- The turning part of a crawler's track roller; 2,000 a year.
- Datum: the roller's middle, on its axis.
- Track: the belt's inner face runs 45 below the axis. Guide horns stand up 19 from it, between 15 and 38 on each side of the middle. Outside them the belt is flat to 80.
- Fixed shaft, 30 in diameter, with two flanged bushes 30 x 34 x 20, flange 42 x 2.
- At each end a metal face seal, 38 x 51 x 20. It needs a 10° ramped seat, 54 at its widest and 9 deep, with a retaining lip. The mating seat's floor is 62.5 from the middle, and the floors stand 21 apart.
- Fixed collars, 60 in diameter, lie from 53.5 to 66.
- Frame walls are 134 apart.
- Load 2.4 kN, at worst 14.7 kN; 88 rpm; oil inside, mud and stones outside.

The roller must press on belt that has no horns, and keep grit from its seals. It becomes a spool, turned from C45, then hardened and ground. Every surface is round, so a lathe can make it all from bar, with no pattern or die. But that is wasteful: 127 mm of 95 mm bar weighs 7.1 kg, and the shell 1.9 kg. A blank forged or cast with its waist would save over 2 kg apiece, more than 4 t a year, so price one before settling on bar.

Two treads, 90 in diameter and 22 wide, run from 40 to 62 on each side, just outside the horns. Their sloping flanks guide the track. The waist is 44 in diameter and passes 4 above the horn tips, with 5 of wall over the 34 mm bush bore.

The seal seats lie inside the treads, with their floors at 41.5. Beyond them a 62 mm recess swallows most of each collar with 1 all round, a gap that keeps stones off the seal. At 124 long the shell stays clear of the walls. The worst load puts 14.7 kN / (2 × 30 × 20 mm) = 12 MPa on the bushes.

The model, in CadQuery:

```python
"""Roller shell."""

import math
import cadquery as cq

ROLLER_D = 90
PLATE_T = 8
FRAME_W = 150
BUSH_D = 34
SEAL_RAMP, SEAL_LIP, SEAL_LIP_L, SEAL_LIP_SLOPE, SEAL_GAP, SEAL_FLOOR_GAP = 10, 0.3, 1.8, 0.8, 3, 0.5
SEAL_OVER = 3  # the seat's widest diameter over that of the lapped rings
COLLAR_WALL, COLLAR_GAP = 3, 1  # a collar stands in a recess of the wheel, and the gap keeps stones off the seal


def seat_depth(seal):
    """A seal is (bore, outside, width), as in its maker's list."""
    return (seal[2] - SEAL_GAP) / 2 + SEAL_FLOOR_GAP


def seal_room(seal):
    """From the floor of one seat to the floor of the other."""
    return seal[2] + 2 * SEAL_FLOOR_GAP


def ramp_r(seal, z):
    """The radius of a seat's ramp, z above its floor."""
    return (seal[1] + SEAL_OVER) / 2 - (seat_depth(seal) - SEAL_LIP_L - z) * math.tan(math.radians(SEAL_RAMP))


def seal_seat(seal, floor):
    """A seat's profile in rising z."""
    deep = seat_depth(seal)
    crest = deep - SEAL_LIP_L
    lip = ramp_r(seal, crest) - SEAL_LIP
    profile = [(ramp_r(seal, 0), 0, "R", 0.5), (ramp_r(seal, crest), crest), (lip, crest + SEAL_LIP_SLOPE), (lip, deep, "C", 0.5)]
    return [(r, floor + z, *ease) for r, z, *ease in profile]


def collar_r(seal):
    return (seal[1] + SEAL_OVER) / 2 + COLLAR_WALL


ROLLER_SHIM_T = 1
ROLLER_SHAFT_L, ROLLER_FLAT_L = FRAME_W - ROLLER_SHIM_T, PLATE_T + 0.5
ROLLER_SEAL = (38, 51, 20)
COLLAR_BACK = 3.5
COLLAR_PROUD = 4
COLLAR_L = seal_room(ROLLER_SEAL) + COLLAR_BACK  # from the floor of the roller's seal seat to the collar's back
ROLLER_FLOOR = ROLLER_SHAFT_L / 2 - ROLLER_FLAT_L - COLLAR_L
ROLLER_HALF = ROLLER_FLOOR + COLLAR_L - COLLAR_PROUD
TREAD_IN, WAIST_D, WAIST_HALF = 40, 44, 35.5  # two treads run on the unbroken belt outside the guide horns, and their flanks guide it
ROLLER_END = [(WAIST_D / 2, WAIST_HALF, "R", 5), (ROLLER_D / 2, TREAD_IN, "R", 4), (ROLLER_D / 2, ROLLER_HALF, "R", 2)]


def eased(points):
    """An outline whose corners may carry ("C", chamfer) or ("R", radius), as (point, centre of the arc that ends there or None)."""
    steps = []
    for k, p in enumerate(points):
        here = cq.Vector(*p[:2])
        if len(p) == 2:
            steps.append((here, None))
            continue
        back, on = ((cq.Vector(*points[(k + way) % len(points)][:2]) - here).normalized() for way in (-1, 1))
        half = math.acos(back.dot(on)) / 2
        reach = p[3] if p[2] == "C" else p[3] / math.tan(half)
        centre = None if p[2] == "C" else here + (back + on).normalized() * (p[3] / math.sin(half))
        steps += [(here + back * reach, None), (here + on * reach, centre)]
    return steps


def half_section(outside, inside):
    """Half the section of a turned piece, from its outer and inner profiles (radius, z), both in rising z."""
    steps = eased(outside + inside[::-1])
    start = steps[-1][0]
    section = cq.Workplane("XZ").moveTo(start.x, start.y)
    for end, centre in steps:
        if centre is None:
            section = section.lineTo(end.x, end.y)
        else:
            middle = centre + ((start + end) * 0.5 - centre).normalized() * (end - centre).Length
            section = section.threePointArc((middle.x, middle.y), (end.x, end.y))
        start = end
    return section.close()


def both_ends(end):
    """A profile that is the same at both ends, from its upper one."""
    return [(r, -z, *ease) for r, z, *ease in reversed(end)] + end


def wheel_mouth(seal, floor, end):
    """At each end of a roller or idler: a seat for the face seal, and a recess for the collar."""
    recess = collar_r(seal) + COLLAR_GAP
    return [*seal_seat(seal, floor), (recess, floor + seat_depth(seal), "R", 0.5), (recess, end, "C", 0.5)]


ROLLER_INSIDE = both_ends([(BUSH_D / 2, ROLLER_FLOOR, "C", 0.8), *wheel_mouth(ROLLER_SEAL, ROLLER_FLOOR, ROLLER_HALF)])

shell = half_section(both_ends(ROLLER_END), ROLLER_INSIDE).revolve(360, (0, 0, 0), (0, 1, 0))

result = shell
```
